This is the on/off button under a toy mouse's head. It works a small switch on the circuit board, and the chin slides on the floor close by, so nothing may stick out.

Datum: the flat seat inside the shell round the button's opening, with the origin on the switch's axis.

- The opening is a triangle with corners of 1.75 mm radius, centred 1.6 mm left and right at 0.5 mm toward the tail, and in the middle at 1.3 mm toward the nose.
- The outer skin lies about 2.3 mm out from the seat and slopes some 17°.
- The switch's 2 mm plunger ends 1.9 mm in from the seat. It takes 4 N and moves 0.25 mm.
- A charging socket stands 3.6 mm toward the tail.

Tolerances of shell, board and switch mustn't hold the switch down. The button can be dropped in from inside before the board. We need 200,000.

Everything here is stacked from the seat. A flange 1 mm thick rests on it and keeps the button from falling out. The flange is 8 mm wide and ends 2.9 mm toward the tail, which leaves 0.7 mm to the charging socket.

A 1.8 mm stem reaches 1.65 mm in from the seat, so 0.25 mm stays free before the plunger. That takes up the tolerances. With the switch's own 0.25 mm the button moves 0.5 mm in all.

The outer part follows the opening with 0.15 mm of gap all round. It is 6.4 mm wide and drafted, so it frees itself as it goes in. Its face is cut to the curve of the skin and lies flush, so it can't catch on the floor, and the triangle keeps that face the right way round.

It is ABS, injection moulded in the shell's colour. The mould parts at the flange and the gate is at the flange's edge, where it doesn't show.

The model, in FreeCAD:

```python
"""Button, belly up: Z points out through the skin, Y to the tail. The origin is on the flange's seat, on the switch's axis; the face is flush with the belly."""

import math
import FreeCAD as App
import Part
from FreeCAD import Vector

DRAFT = 0.6  # degrees, on the part that fills the opening
SKIN = [
    (-36.9, 4.5, -36.9, 3.7), (-36.3, 5.5, -36.2, 4.6), (-35.0, 6.7, -34.6, 5.8), (-32.6, 8.4, -31.7, 7.3),  # snout
    (-29.5, 10.2, -27.9, 8.9), (-26.5, 11.5, -24.0, 10.2), (-23.8, 12.5, -20.3, 11.3), (-21.7, 13.1, -17.3, 12.1),  # head
    (-20.4, 13.4, -15.5, 12.5), (-19.6, 13.6, -14.5, 12.7), (-18.9, 13.6, -13.9, 12.7), (-17.8, 13.3, -13.5, 12.6),  # its back edge
    (-16.5, 12.8, -13.1, 12.3), (-15.6, 12.4, -12.8, 12.0), (-15.0, 12.4, -12.4, 12.1), (-14.2, 12.7, -11.9, 12.5),  # crease of the neck
    (-12.8, 13.4, -10.9, 13.4), (-10.5, 14.5, -9.1, 14.6), (-7.5, 15.7, -6.6, 15.7), (-4.0, 16.7, -3.6, 16.7),  # shoulders
    (0.0, 17.2, 0.0, 17.1), (4.0, 16.8, 4.0, 16.7), (7.8, 15.5, 7.8, 15.4), (11.1, 13.4, 11.1, 13.2),  # back
    (13.8, 10.7, 13.8, 10.5), (15.6, 7.6, 15.6, 7.4), (16.5, 4.8, 16.5, 4.7), (16.8, 2.8, 16.8, 2.8)]  # rump
LEAN = 0.03  # the flanks lean in from the seam, for draft
SWEEP = 1.6  # how the head's back edge curves from cheek to crown
PLAY = 0.1
BOARD_Z = -4.2
BUTTON_Y, BUTTON_R = -21.7, 1.6
BUTTON_CORNERS = [(-1.6, 0.5), (1.6, 0.5), (0, -1.3)]  # centres of the three rounded corners
BUTTON_SEAT = -8.6
BUTTON_FREE = 0.25
BUTTON_FLANGE, BUTTON_FLANGE_Y = (8, 4.2, 1), 0.8
SWITCH_H = 2.5
PLUNGER_D = 2


def polar(radius, angle):
    return radius * math.cos(math.radians(angle)), radius * math.sin(math.radians(angle))


def hull():
    """Skin of head and body above the seam: one smooth face over hoops."""
    run = [0.0]
    for a, b in zip(SKIN, SKIN[1:]):
        run.append(run[-1] + math.dist(a, b))
    seam, crown = Part.BSplineCurve(), Part.BSplineCurve()
    seam.interpolate(Points=[Vector(r[0], r[1], 0) for r in SKIN], Parameters=run)
    crown.interpolate(Points=[Vector(r[2], r[3], 0) for r in SKIN], Parameters=run)
    turns = [polar(1, a) for a in range(0, 181, 10)]
    hoops = [(seam.value(run[-1] * k / 90), crown.value(run[-1] * k / 90)) for k in range(91)]
    net = [[Vector(s.y * across * (1 - LEAN * up), s.x + (c.x - s.x) * up**SWEEP, c.y * up) for across, up in turns] for s, c in hoops]
    skin = Part.BSplineSurface()
    skin.interpolate(net)
    return skin.toShape()


def button_outline(radius, z):
    corners = BUTTON_CORNERS[::-1]
    edges = []
    for i, (x, y) in enumerate(corners):
        before, after = corners[i - 1], corners[(i + 1) % len(corners)]
        start = math.degrees(math.atan2(y - before[1], x - before[0])) - 90
        end = math.degrees(math.atan2(after[1] - y, after[0] - x)) - 90
        end = start + (end - start) % 360
        edges.append(Part.makeCircle(radius, Vector(x, y, z), Vector(0, 0, 1), start, end))
        dx, dy = polar(radius, end)
        edges.append(Part.makeLine(Vector(x + dx, y + dy, z), Vector(after[0] + dx, after[1] + dy, z)))
    return Part.Wire(edges)


height = 5
top_r = BUTTON_R - height * math.tan(math.radians(DRAFT))
blank = Part.makeLoft([button_outline(BUTTON_R, 0), button_outline(top_r, height)], True, True)
skin = hull().translated(Vector(0, -BUTTON_Y, BUTTON_SEAT))
pieces, _ = blank.generalFuse([skin])
button = min(pieces.Solids, key=lambda s: s.CenterOfMass.z)  # the piece under the skin

# flange
length, width, thickness = BUTTON_FLANGE
flange = Part.makeBox(length, width, thickness, Vector(-length / 2, BUTTON_FLANGE_Y - width / 2, -thickness))
flange = flange.makeFillet(0.8, [e for e in flange.Edges if e.BoundBox.ZLength > thickness / 2])
lobe = Part.makeCylinder(BUTTON_R + 0.7, thickness, Vector(*BUTTON_CORNERS[-1], -thickness))

# stem
stem_h = BOARD_Z - SWITCH_H - BUTTON_FREE - BUTTON_SEAT
stem = Part.makeCylinder(PLUNGER_D / 2 - PLAY, stem_h, Vector(0, 0, -stem_h))

result = button.multiFuse([flange, lobe, stem]).removeSplitter()
Part.show(result)
```
